The shoulder motor of a robot sits in a closed casting and gets too little air, so something must lead heat from its side into the steel plate it hangs from, at no more than 1 K per watt; 500 are needed a year. The motor's flat side, 53.6 mm wide between its hollowed corners and 76 mm long from the plate's underside, lies 40 mm from its axis and gets a thermal pad of 3 W/m K that works at 1 mm thickness, and the plate has two 4.5 mm holes 24 mm apart, 47.5 mm from the axis. The opening in the casting is 47 mm wide there and ends 55.5 mm from the axis, and motor and plate shift together by 1.5 mm either way along its width.

A plain bar does this. I take 6063 flat bar, 40 × 15 mm, since 13 mm is not a stock thickness, saw it, mill one broad side down to 13 mm and face it to 60 mm. Besides that side, only the end that meets the plate needs machining, together with its two M4 threads, 8 mm deep.

The thickness comes from the gap. With the pad it reaches 54 mm from the axis and leaves 1.5 mm to the casting. A width of 40 mm leaves 3.5 mm on each side, and 2 mm after the shift.

The heat enters along the whole length, so on average it travels 30 mm: 0.030 / (200 × 0.00052) = 0.29 K/W. The pad adds 0.001 / (3 × 0.0024) = 0.14 K/W. That is 0.43 of the 1 K/W allowed, and the rest is left for the bare joint on the plate. Inside a dry casting the bar needs no coating.

The part in build123d (millimetres):

```python
"""Heat block. The origin is the middle of the end that meets the plate, 47.5 mm from the motor's axis; z points to the plate, y to the motor."""

from collections import namedtuple
from build123d import *

FRONT, REAR, LEFT, RIGHT, UP, DOWN = (Vector(v) for v in ((1, 0, 0), (-1, 0, 0), (0, 1, 0), (0, -1, 0), (0, 0, 1), (0, 0, -1)))
LEAD_IN = 0.5
PITCH = {3: 0.5, 4: 0.7, 5: 0.8, 6: 1, 8: 1.25, 10: 1.5, 12: 1.75}
CLEAR = {3: 3.4, 4: 4.5, 5: 5.5, 6: 6.6, 8: 9, 10: 11}
COUNTERSINK = 2.24  # times the thread, for ISO 10642
HEAT_BLOCK = (40, 13, 60)
HEAT_SCREWS = [(-12, 0), (12, 0)]


def turned(profile, at=(0, 0, 0), way=UP):
    """A body of revolution from (radius, height) corners."""
    with BuildPart() as body:
        with BuildSketch(Plane.XZ):
            add(outline(profile))
        revolve(axis=Axis.Z)
    return Plane(at, z_dir=way) * body.part


def outline(corners, radius=0):
    """A polygon with rounded corners."""
    area = sum(a[0] * b[1] - a[1] * b[0] for a, b in zip(corners, [*corners[1:], corners[0]]))
    face = Face(Wire.make_polygon(corners if area > 0 else corners[::-1]))
    return face.fillet_2d(radius, face.vertices()) if radius else face


def stadium(between, wide):
    with BuildSketch() as slot:
        SlotCenterToCenter(between, wide)
    return slot.face()


def prism(plane, face, start, end, taper=0):
    with BuildPart() as body:
        extrude(plane.offset(start) * face, amount=end - start, taper=taper)
    return body.part


def on(plane, spots, z=0):
    return [plane.from_local_coords((x, y, z)) for x, y, *_ in spots]


Cut = namedtuple("Cut", "name kind way spots size depth")


def cut_bodies(cut):
    """What a cut takes away."""
    r, deep = cut.size / 2, cut.depth
    if cut.kind in ("face", "pocket"):  # size: the cutter, which rounds the corners
        plane = Plane(cut.spots[0], z_dir=cut.way)
        return [prism(plane, outline([tuple(plane.to_local_coords(p))[:2] for p in cut.spots], r), 0, deep)]
    if cut.kind == "slot":
        a, b = map(Vector, cut.spots)
        return [prism(Plane((a + b) / 2, b - a, cut.way), stadium((b - a).length, cut.size), 0, deep)]
    if cut.kind == "countersink":  # size: the screw
        hole, head = CLEAR[cut.size] / 2, COUNTERSINK * r
        profile = [(0, 2), (head, 2), (head, 0), (hole, hole - head), (hole, -deep), (0, -deep)]
    elif cut.kind == "tap":
        core, end = round(cut.size - PITCH[cut.size] + 0.01, 1) / 2, deep + 2 * PITCH[cut.size]
        profile = [(0, 2), (r, 2), (r, -deep), (core, -deep), (core, -end), (0, -end - 0.36 * core)]
    else:
        profile = {"drill": [(0, 2), (r, 2), (r, -deep), (0, -deep - 0.36 * r)],
                   "ream": [(0, 2), (r, 2), (r, -deep), (r - 0.1, -deep), (r - 0.1, -deep - 0.5), (0, -deep - 0.5 - 0.36 * (r - 0.1))],
                   **dict.fromkeys(("recess", "line bore", "inner face"), [(0, 0), (r, 0), (r, deep), (0, deep)]),
                   "back face": [(0, 0), (r, 0), (r, -deep), (0, -deep)],
                   "seat": [(0, 0), (r, 0), (r, deep - LEAD_IN), (r + LEAD_IN + 0.1, deep + 0.1), (0, deep + 0.1)]}[cut.kind]
    body = turned(profile)
    return [Plane(p, z_dir=cut.way) * body for p in cut.spots]


def machined(blank, cuts, cores=()):
    with BuildPart() as piece:
        add(blank)
        for core in cores:
            add(core, mode=Mode.SUBTRACT)
        for cut in cuts:
            add(cut_bodies(cut), mode=Mode.SUBTRACT)
    return piece.part


def heat_block_cuts():
    return [Cut("screws", "tap", UP, on(Plane.XY, HEAT_SCREWS), 4, 8)]


with BuildPart() as block:
    Box(*HEAT_BLOCK, align=(Align.CENTER, Align.CENTER, Align.MAX))

result = machined(block.part, heat_block_cuts())
```
